- Covers the cables where they cross a robot's shoulder.
- Datum: the shoulder axis, on the flat face that the part sits on; x forward, z up, depth outward.
- The face's outline is drawn taut round five circles (x, z, radius): (0, 0, 90), (−197, −121.5, 50), (−221, −156.5, 26), (−10, −156.5, 26), (64, −126.5, 26).
- M6 threads in the face at (−46, 26.5), (46, 26.5) and (−40, −141.5).
- A level deck lies under the part at z = −183.5, behind x = −20, and reaches 107 mm out from the face.
- Cables reach 95 mm out from the face. They come up through the deck between x = −181 and −119. Others leave at the rear, z = −21 to 1, close to the face, and at the bottom near x = −85, over the deck's outer edge.
- Swings with the arm at 150°/s. Chips, and knocks from hands.
- Sixty a year, removed for every cable repair.

This is a large, deep shell, about 337 by 272 by 123 mm, with openings on three sides. At 60 a year a mould wouldn't pay, so I print it in PA12 with 3 mm walls. The sides lean in slightly and the last 16 mm slope strongly, so that nothing catches on the rim.

Long screws would crush a plastic shell or work loose as it creeps. So each M6 screw tightens on a steel sleeve, 9 mm across, that stands on the face. The hood has 9.6 mm holes for these sleeves, inside 17 mm columns. Printed PA12 strays by about 0.3 mm, so a 9.2 mm hole could come out at 8.9 mm and refuse its sleeve; a 9.6 mm hole still has 9.3 mm. Near the outside each hole widens to a 20 mm pocket, whose floor carries a rubber ring under a wide washer. The ring is squeezed 0.6 mm and holds the hood down with a steady, light force.

Three openings let the cables through: a slot over the place where they rise, one at the rear next to the face, and one at the bottom of the outer side. The rear one reaches up to z = 6, because cables leave there up to z = 1: if it ended at z = −12, the wall would pinch the upper ones. Its cut runs forward to x = −120 to get through the sloping wall.

CAD program (FreeCAD, mm):

```python
"""Cable hood. The shoulder axis is at x = 150, z = 486.5, and the face that the hood sits on is at y = -10; y runs outward."""

import math
import FreeCAD as App
import Part
from FreeCAD import Vector


def polar(r, angle, about=(0, 0)):
    return about[0] + r * math.cos(math.radians(angle)), about[1] + r * math.sin(math.radians(angle))


def inset(circles, by):
    return [(a, b, r - by) for a, b, r in circles]


SHOULDER = (150, 486.5)

# the casting under the hood: plinth is the y of its face, deck the z of its deck
FRAME_PLINTH = -10
FRAME_DECK = 303

HOOD_OUTLINE = [(-71, 330, 26), (140, 330, 26), (214, 360, 26), (*SHOULDER, 90), (-47, 365, 50)]
HOOD_SHOULDER = 93
HOOD_END = 113
HOOD_WALL = 3
SLEEVE_OUTSIDE = 9
SLEEVE_WIDTH = 108
HOOD_SCREWS = [(104, 513), (196, 513), (110, 345)]
WASHER_OUTSIDE = 18
CUSHION_WIDTH = 3
HOOD_SQUEEZE = 0.6


def discs(d, start, end):
    """Cylinders along y at the screws."""
    return [Part.makeCylinder(d / 2, end - start, Vector(x, start, z), Vector(0, 1, 0)) for x, z in HOOD_SCREWS]


def block(x, y, z):
    return Part.makeBox(x[1] - x[0], y[1] - y[0], z[1] - z[0], Vector(x[0], y[0], z[0]))


def hull(circles, y):
    """The taut outline round circles (a, b, radius), listed anticlockwise."""
    turns = [math.degrees(math.atan2(q[1] - p[1], q[0] - p[0]) - math.acos((p[2] - q[2]) / math.dist(p[:2], q[:2])))
             for p, q in zip(circles, [*circles[1:], circles[0]])]
    edges = []
    for k, (*centre, r) in enumerate(circles):
        *following, next_r = circles[(k + 1) % len(circles)]
        sweep = (turns[k] - turns[k - 1]) % 360
        arc = [polar(r, turns[k - 1] + sweep * part, centre) for part in (0, 0.5, 1)]
        line = [polar(r, turns[k], centre), polar(next_r, turns[k], following)]
        edges.append(Part.Arc(*[Vector(a, y, b) for a, b in arc]).toShape())
        edges.append(Part.LineSegment(*[Vector(a, y, b) for a, b in line]).toShape())
    return Part.Wire(edges)


HOOD_LEDGE = FRAME_PLINTH + SLEEVE_WIDTH - CUSHION_WIDTH + HOOD_SQUEEZE
HOLE_D = SLEEVE_OUTSIDE + 0.6
HEAD_D = WASHER_OUTSIDE + 2


def rows(wall):
    return [hull(inset(HOOD_OUTLINE, by), y) for y, by in (
        (FRAME_PLINTH - wall, wall),
        (HOOD_SHOULDER - wall / 2, 3 + wall),
        (HOOD_SHOULDER + 4 - wall, 4 + wall),
        (HOOD_END - wall, 22 + wall / 2))]


hood = Part.makeLoft(rows(0), True, True)
hood = hood.cut(Part.makeLoft(rows(HOOD_WALL), True, True))

pillars = discs(17, FRAME_PLINTH, HOOD_END - 1)
pillars += discs(HEAD_D + 2 * HOOD_WALL, HOOD_LEDGE - 4, HOOD_END - 1)
hood = hood.multiFuse(pillars).removeSplitter()

# where the cables rise
hood = hood.cut(block((-68, 85), (FRAME_PLINTH, 85), (FRAME_DECK, FRAME_DECK + 10)))

# at the bottom of the outer side
opening = block((45, 84), (80, HOOD_END), (FRAME_DECK - 10, 338))
opening = opening.makeFillet(8, [e for e in opening.Edges if e.BoundBox.YLength > 1])
hood = hood.cut(opening)

# at the rear, next to the face
opening = block((-50, 30), (FRAME_PLINTH - 10, 20), (440, 492.5))
opening = opening.makeFillet(8, [e for e in opening.Edges if e.BoundBox.XLength > 1])
hood = hood.cut(opening)

for hole in discs(HOLE_D, FRAME_PLINTH, HOOD_END) + discs(HEAD_D, HOOD_LEDGE, HOOD_END):
    hood = hood.cut(hole)

result = hood.removeSplitter()
Part.show(result)
```
